Background: a 32 mm lens sits in the nose of a laser barrel, and this part keeps it there. Zero is the nose's end face, with forward positive.

- The lens rests in a 32.1 mm bore, its edge reaching to -3 mm. Its domed face rises to +1.5 mm in the middle.
- An O-ring, 29 x 1.5, lies on the dome near the edge. It should be squeezed by 0.3 to 0.4 mm, the same every time.
- Around the nose is an M42 x 0.75 inside thread, free from 0 to 3.5 mm.
- The beam is 25 mm wide and mustn't be clipped.
- A window follows at 5 mm.
- Fitters remove it to clean the lens.
- 200 a year.

The squeeze shouldn't depend on the fitter's hand, so the ring screws down until it seats on the barrel's nose. From there a spigot, 31.8 mm across and 1.3 mm long, reaches into the lens bore. Lying free on the dome, the cord would reach up to -0.95 mm; the spigot presses it down to -1.3, a squeeze of 0.35 mm.

The hole is 29 mm, which clears the 25 mm beam by 2 mm all round and lets the dome rise into it. The threaded part is 3 mm high, within the 3.5 mm available, and stays 2 mm off the window.

With no room for a grip, two blind holes on a 35 mm pitch take a pin spanner. They are 2 mm wide and 1.5 mm deep, so they don't break through. The ring carries only the O-ring's push, so it is turned from 6061 bar.

The part in FreeCAD (millimetres):

```python
"""Retaining ring. It seats on the barrel's nose, and then holds the O-ring squeezed on the lens."""

import FreeCAD as App
import Part
from FreeCAD import Vector

SIDES = (-1, 1)
RING_THREAD = 42
APERTURE = 29
RETAINER_H = 3
RETAINER_NOSE = (31.8, 1.3)
SPANNER_HOLE, SPANNER_PITCH, RETAINER_HOLE_DEEP = (2, 2), 35, 1.5  # for a pin spanner: diameter (the second 2 isn't used here), pitch, depth


def half_section(points):
    """A closed outline of (radius, height) points, to be revolved about z."""
    corners = [Vector(radius, 0, height) for radius, height in points]
    return Part.Face(Part.makePolygon(corners + corners[:1]))


outer, nose, top = RING_THREAD / 2, RETAINER_NOSE[0] / 2, RETAINER_H
retainer = half_section([(APERTURE / 2, -RETAINER_NOSE[1]), (nose, -RETAINER_NOSE[1]), (nose, 0), (outer - 0.4, 0), (outer, 0.4), (outer, top - 0.4), (outer - 0.4, top),
                         (APERTURE / 2 + 0.3, top), (APERTURE / 2, top - 0.3)]).revolve(Vector(0, 0, 0), Vector(0, 0, 1), 360)
for side in SIDES:
    retainer = retainer.cut(Part.makeCylinder(SPANNER_HOLE[0] / 2, RETAINER_HOLE_DEEP, Vector(side * SPANNER_PITCH / 2, 0, top), Vector(0, 0, -1)))

result = retainer
Part.show(result)
```
